- One blade of a two-blade folding propeller that turns anticlockwise, seen from above.
- Datum: the rotor's axis. The blade swings on a vertical pivot 25.5 mm out.
- Pivot: an aluminium bush that stays in the blade, 18 mm outside and 11 mm high, with a groove 2 mm wide and 17.4 mm in diameter at mid-height.
- Hub: 13.2 mm between its two plates, shared with 2.2 mm of washers and spring. A block's face, 14.5 mm inward from the pivot and 28 mm wide, has to stop the fold just past 90° each way.
- Thrust a blade: 16.5 N at 3,500 rpm in hover, 45 N at 5,850 rpm.
- The next rotor, of equal size, has its axis 727 mm away.
- Sun, dust and dew.
- 480 a year, weighed and paired.

A tip radius of 305 mm leaves 117 mm to the next rotor. The pitch is about 200 mm, from a blade angle of 8° at three quarters of the radius. The chord is widest, about 56 mm, at 88 mm from the axis, and the section thins from about 5 mm at the root to 1.2 mm at the tip.

Glass-filled nylon is injection moulded round the bush and keys into its groove. The trailing edge is 0.9 mm thick so that it fills, and the root has 1° of draft.

The pull at full speed governs the eye. A blade of about 47 g, centred 0.11 m out, pulls roughly 1,940 N. The eye is 28 mm across and 11 mm high, which leaves about 103 mm² beside the bush, or 19 MPa on average.

The root's sides run straight for 14 mm past the pivot. They meet the block at about 92°, so the fold needs no separate stop.

The part in CadQuery (millimetres):

```python
"""Blade CCW."""

import math
import cadquery as cq

PROP_R = 305
PIVOT_X = 25.5
EYE_R = 14
EYE_T = 11
EYE_LAND = 0.3
EYE_EDGE = 1.2
ROOT_T = 5.2
ROOT_L = 14
ROOT_DRAFT = 1
BUSH_D, BUSH_GROOVE_D, BUSH_GROOVE_W = 18, 17.4, 2
CAMBER = 0.035
TRAILING_EDGE = 0.9  # blunt enough to fill in the mould
BLADE_ROWS = [  # radius, leading edge, trailing edge, blade angle, thickness, rise, share of airfoil in the section
    (35, 13.5, -13.5, 0, 5, 0, 0), (39, 13.5, -13.5, 0, 5, 0, 0), (47, 13, -14.5, 7, 5.2, 0, 0.3), (56, 12.5, -17.5, 15, 5.1, 0, 0.7),
    (68, 13, -25, 18, 4.6, 0, 1), (80, 14.5, -34, 18.5, 4.5, 0.2, 1), (88, 15, -38.5, 18.5, 4.4, 0.4, 1), (96, 15, -38, 18, 4.4, 0.5, 1),
    (108, 15, -36, 16.5, 4.3, 0.7, 1), (126, 15, -33, 14.5, 4.1, 1.1, 1), (150, 14.5, -29, 12, 3.8, 1.6, 1), (175, 14, -25.5, 10.5, 3.4, 2.2, 1),
    (200, 13.5, -22.5, 9, 3, 2.9, 1), (225, 12.5, -19.5, 8, 2.7, 3.6, 1), (250, 11, -17, 7.5, 2.3, 4.3, 1), (270, 9, -15, 7, 2, 4.9, 1),
    (284, 6.5, -14, 6.5, 1.8, 5.3, 1), (294, 2.5, -13.5, 6, 1.6, 5.6, 1), (301, -2.5, -13, 6, 1.4, 5.9, 1), (PROP_R, -7.5, -13, 6, 1.2, 6, 1)]


def blade_point(row, s, side, hand):
    """A point of a section: s runs from 0 at the leading edge to 1, side is 1 on top, -1 below and 0 on the camber line."""
    r, lead, trail, angle, thick, rise, foil = row
    y = lead + (trail - lead) * s
    airfoil = 5 * (0.2969 * s**0.5 - 0.126 * s - 0.3516 * s**2 + 0.2843 * s**3 - 0.1036 * s**4)
    oval = math.sqrt(s * (1 - s))
    half = (thick - 0.5 * TRAILING_EDGE) * (foil * airfoil + (1 - foil) * oval) + TRAILING_EDGE / 2 * s**0.5
    camber = foil * CAMBER * (lead - trail) * 4 * s * (1 - s)
    return cq.Vector(r - PIVOT_X, hand * y, rise + y * math.tan(math.radians(angle)) + camber + side * half)


def blade_section(row, hand, count=10):
    points = [blade_point(row, (1 - math.cos(math.pi * k / count)) / 2, math.copysign(1, k), hand) for k in range(-count, count + 1)]
    return cq.Wire.assembleEdges([
        cq.Edge.makeSpline(points, parameters=list(range(len(points)))),
        cq.Edge.makeLine(points[-1], points[0]),
    ])


def blade(hand):
    """24 x 8 inch, about its pivot; hand 1 turns anticlockwise. At top speed the eye bears 19 MPa across its section and 46 beside the bush; twice the pull does not break it.
    The blades are weighed and fitted in pairs within 0.1 g, and each rotor is then balanced with epoxy putty inside the rim of the motor's turning case."""
    airfoil = cq.Workplane(obj=cq.Solid.makeLoft([blade_section(row, hand) for row in BLADE_ROWS]))
    root = (
        cq.Workplane("XY")
        .moveTo(0, EYE_R)
        .threePointArc((-EYE_R, 0), (0, -EYE_R))
        .lineTo(ROOT_L, -EYE_R)
        .lineTo(ROOT_L, EYE_R)
        .close()
        .extrude(ROOT_T / 2, both=True, taper=ROOT_DRAFT)
    )
    eye = (
        cq.Workplane("XZ")
        .polyline([
            (0, -EYE_T / 2),
            (EYE_R - EYE_EDGE, -EYE_T / 2),
            (EYE_R - EYE_LAND, -ROOT_T / 2),
            (EYE_R - EYE_LAND, ROOT_T / 2),
            (EYE_R - EYE_EDGE, EYE_T / 2),
            (0, EYE_T / 2),
        ])
        .close()
        .revolve(360, (0, 0), (0, 1))
    )
    groove = cq.Workplane("XY").circle(BUSH_GROOVE_D / 2).extrude(EYE_T, both=True)
    bush = cq.Workplane("XY").workplane(offset=BUSH_GROOVE_W / 2).circle(BUSH_D / 2).extrude(EYE_T)
    return airfoil.union(root).union(eye).cut(groove).cut(bush).cut(bush.mirror("XY"))


result = blade(1)
```
